Please design the outer cover of a transformer coil. It holds the last winding in place and protects it from handling before the coil is varnished.

The coil sits between two flanges, each 1.6 mm thick, on a former 47.8 mm high. Beside the core leg the last winding stands 13.6 mm above the tube, and the core's lined window begins at 14.25 mm. At its free ends the coil arches outward. In front it passes the flanges' edges, which lie 38 mm from the centre, by up to 1.7 mm; at the rear the flanges reach 40 mm and contain it. The cover has to follow that front bulge over both flange edges without creasing at the lower one. It must let varnish in and stand 130 °C. 20,000 coils a year go through the winding machine.

Only 0.65 mm is left beside the leg, so the cover has to be thin: polyester tape wound on by the same machine as the coil. The main cover is 0.2 mm thick. Where turns of tape overlap, four bands add 0.1 mm. The total of 0.3 mm leaves about 0.35 mm to the window lining.

Between the flanges the tape fills the 44.6 mm of height. In front, where the coil stands out past the flange edges, it runs on over both of them to the full 47.8 mm and covers the step between winding and flange.

The lower front edge is cut into a fringe: 29 slits, 0.2 mm wide at 1.3 mm pitch, as high as the flange is thick. The narrow strips can each follow the curved edge, where an uncut tape would crease. The tape runs past the flange edge out to 19.5 mm either side of the middle. The slits reach 18.3 mm and leave a last strip 1.2 mm wide at each end. With only 21 slits the fringe would end at 13.1 mm, and the 6.4 mm left uncut at each end would crease. Varnish enters at the edges and through the slits.

CAD program (FreeCAD, mm):

```python
"""Wrap."""

import FreeCAD as App
import Part
from FreeCAD import Vector
import math

DRAFT = 0.5
CORE_W = 96
STACK = 45
BOBBIN_H = 47.8
FLANGE_FRONT = 38
FLANGE_T = 1.6
TUBE_W, TUBE_D, TUBE_CORNER = 35, 49, 1.2
TURNS_A_VOLT = 2.27  # 1.42 T at 50 Hz, and 90 V at most between two layers
WINDINGS = {
    "Inner primary": (400, 0.54, 0.4, 0.439, 0),
    "Outer primary": (290, 0.47, 0.4, 0.439, 4),
    "Inner 115 V secondary": (124, 0.52, 0.4, 0.439, 6.5),
    "Outer 115 V secondary": (124, 0.52, 0.4, 0.439, 6.5),
    "24 V secondary": (26, 2.5, 0.85, 0.909, 6.5),
}
FILMS = {"Primary film": 0.1, "Barrier": 0.4, "Inner film": 0.1, "Outer film": 0.2, "Wrap": 0.2}  # in plies of 0.05
LAYERS = [name for pair in zip(WINDINGS, FILMS) for name in pair]
BULGE, CROWN = 1.12, 0.35  # the free ends of the coil build up faster than its sides, and arch
TAPE_T, TAPE_LAPS = 0.1, [(4.5, 7.5), (17.5, 19.5), (26, 34.5), (43, 44.5)]
FRINGE_SLITS, FRINGE_PITCH, FRINGE_SLIT = 29, 1.3, 0.2


def turn(build, z0, z1):
    """The coil at this build above the tube, solid from z0 to z1."""
    a, c = TUBE_W / 2 + build, TUBE_D / 2 + BULGE * build
    x = a - TUBE_D / 2 * math.tan(math.radians(DRAFT)) - 0.02 * build
    y = c - 0.1 - CROWN * build
    right = Part.makePolygon([Vector(x, -y, z0), Vector(a, 0, z0), Vector(x, y, z0)])
    back = Part.Arc(Vector(x, y, z0), Vector(0, c, z0), Vector(-x, y, z0)).toShape()
    left = Part.makePolygon([Vector(-x, y, z0), Vector(-a, 0, z0), Vector(-x, -y, z0)])
    front = Part.Arc(Vector(-x, -y, z0), Vector(0, -c, z0), Vector(x, -y, z0)).toShape()
    plan = Part.Face(Part.Wire(right.Edges + [back] + left.Edges + [front]))
    coil = plan.extrude(Vector(0, 0, z1 - z0))
    corners = [e for e in coil.Edges
               if abs(e.CenterOfMass.z - (z0 + z1) / 2) < 0.01 and abs(e.CenterOfMass.y) > 1]
    return coil.makeFillet(TUBE_CORNER + build, corners)


def turns(winding):
    return round(WINDINGS[winding][0] * TURNS_A_VOLT)


def coil_end(layer):
    """How far a layer stands from either face of the bobbin."""
    return FLANGE_T + (WINDINGS[layer][-1] if layer in WINDINGS else 0)


def depth(layer):
    """A film's thickness, or a winding's whole layers of wire, counted with no nesting."""
    if layer in FILMS:
        return FILMS[layer]
    over = WINDINGS[layer][3]
    return over * math.ceil(turns(layer) / ((BOBBIN_H - 2 * coil_end(layer)) // over))


def builds(layer):
    """Build at the inside and at the outside of a layer."""
    inside = sum(map(depth, LAYERS[:LAYERS.index(layer)]))
    return inside, inside + depth(layer)


def band(inside, outside, z0, z1):
    return turn(outside, z0, z1).cut(turn(inside, z0, z1))


inside, outside = builds("Wrap")
wrap = band(inside, outside, 0, BOBBIN_H)

# Where the coil bulges past the front of the flanges, the tape runs over their edges; the lower edge is fringed
for z in (0, BOBBIN_H - FLANGE_T):
    wrap = wrap.cut(Part.makeBox(CORE_W, FLANGE_FRONT + STACK, FLANGE_T, Vector(-CORE_W / 2, -FLANGE_FRONT, z)))
slits = []
for i in range(FRINGE_SLITS):
    x = (i - (FRINGE_SLITS - 1) / 2) * FRINGE_PITCH
    slits.append(Part.makeBox(FRINGE_SLIT, 2 * STACK, FLANGE_T, Vector(x - FRINGE_SLIT / 2, -STACK, 0)))
wrap = wrap.cut(slits)
wrap = wrap.multiFuse([band(outside, outside + TAPE_T, low, high) for low, high in TAPE_LAPS])

result = wrap.removeSplitter()
Part.show(result)
```
